- Job: carries one side of a 26 kg pump on a flat frame. The same piece serves left and right.
- Datum: frame surface at Z = 0; X measured outward from the pump's middle plane; Y along the shaft, from the middle of the pad.
- Pump side: a flat pad facing down and outward at 45°, its centre at X 46.5, Z 34.5. It is 23.5 mm wide up the slope and 67 mm long, with two M8 holes 15 mm deep at Y ±22.5.
- Frame side: two M10 bolts at X 65, Y ±48.5.
- Load: half the weight, 128 N, plus or minus about 310 N from 40 N m of drive torque across the two feet.
- Spanners must reach all four bolts with the pump in place.
- Hosed down daily with water and caustic.
- 600 a year.

The foot has to turn a 45° pad into a flat sole and leave both pairs of bolts open. I draw it as a sole with an upright leg at its inner edge, which bends outward at 45° under the pad. The M8 bolts then go in from below and outside, and the M10 bolts stand clear on the sole.

Milled from solid, most of the block would become chips. 600 a year pay for an investment casting in 304, which also stands the wash. Casting wants even walls: the sole is 8.5 mm thick, the sloping part 7.5 mm, and the leg about 10 mm at its neck. The leg's root, where it runs into the sole, is thicker, about 14 mm, so the metal is fed in there to keep it sound. The sole's top rim and the leg's outer edges, around the underside of the sloping part and down both ends, are rounded and the inside corner is filleted, so water runs off. The inner edges of the leg's two ends are still sharp as drawn, and need a radius of 1 mm before the wax die is cut. The rims of the seat and of the sole's underside are sharp too, and need breaking after they are milled.

The sole is a slot shape, 32 mm wide, with its round ends centred on the 11 mm bolt holes. Only the sole and the sloping seat need machining, and the holes are drilled square to them. The loads are a few hundred newtons, so casting sets the walls, not strength.

CAD program (CadQuery, mm):

```python
"""Foot."""

import cadquery as cq

AXIS_Z = 110
CLEAR = {4: 4.5, 6: 6.6, 8: 9, 10: 11}  # ISO 273
BLEND = 3
PAD_X = 46.5
PAD_Y = 75.5
PAD_W = 23.5
PAD_L = 67
PAD_R = 9
PAD_PITCH = 45
FOOT_X, FOOT_W, FOOT_PITCH, FOOT_T, FOOT_R = 65, 32, 97, 8.5, 2.5
FOOT_HOLES = [(FOOT_X, s * FOOT_PITCH / 2) for s in (-1, 1)]
LEG_IN, LEG_NECK, LEG_OUT, LEG_T, LEG_R = 33.5, 43, 50, 7.5, 5
PAD_HOLES = [(s * PAD_PITCH / 2, 0) for s in (-1, 1)]
FOOT_SEAT = cq.Plane(origin=(PAD_X, 0, AXIS_Z - PAD_Y), xDir=(0, 1, 0), normal=(-1, 0, 1))


def foot_casting():
    lip = FOOT_SEAT.toWorldCoords((0, -PAD_W / 2, 0))
    nose = lip - FOOT_SEAT.zDir * LEG_T
    leg = (
        cq.Workplane("XZ")
        .polyline([
            (LEG_IN, 0),
            (LEG_OUT, 0),
            (LEG_NECK, nose.z - nose.x + LEG_NECK),
            (nose.x, nose.z),
            (lip.x, lip.z),
            (LEG_IN, lip.z - lip.x + LEG_IN),
        ])
        .close()
        .extrude(PAD_L / 2, both=True)
    )
    leg = leg.edges("|Y").filter(lambda e: e.Center().x < LEG_NECK + 1).fillet(LEG_R)
    leg = leg.edges(cq.selectors.ParallelDirSelector(FOOT_SEAT.zDir)).fillet(PAD_R)
    leg = leg.edges(cq.selectors.NearestToPointSelector(nose.toTuple())).fillet(FOOT_R)

    foot = (
        cq.Workplane("XY")
        .center(FOOT_X, 0)
        .slot2D(FOOT_PITCH + FOOT_W, FOOT_W, 90)
        .extrude(FOOT_T)
        .faces(">Z")
        .edges()
        .fillet(FOOT_R)
        .union(leg)
    )
    # the seam where the leg meets the side of the foot
    side = FOOT_X - FOOT_W / 2
    seam = cq.selectors.BoxSelector(
        (side - 0.1, -PAD_L / 2 - 1, 0.1), (side + 0.1, PAD_L / 2 + 1, FOOT_T - FOOT_R - 0.5)
    )
    return foot.edges(seam).fillet(BLEND)


foot_holes = cq.Workplane("XY").pushPoints(FOOT_HOLES).circle(CLEAR[10] / 2).extrude(FOOT_T)
pad_holes = cq.Workplane(FOOT_SEAT).pushPoints(PAD_HOLES).circle(CLEAR[8] / 2).extrude(-(LEG_T + 1))

result = foot_casting().cut(foot_holes).cut(pad_holes)
```
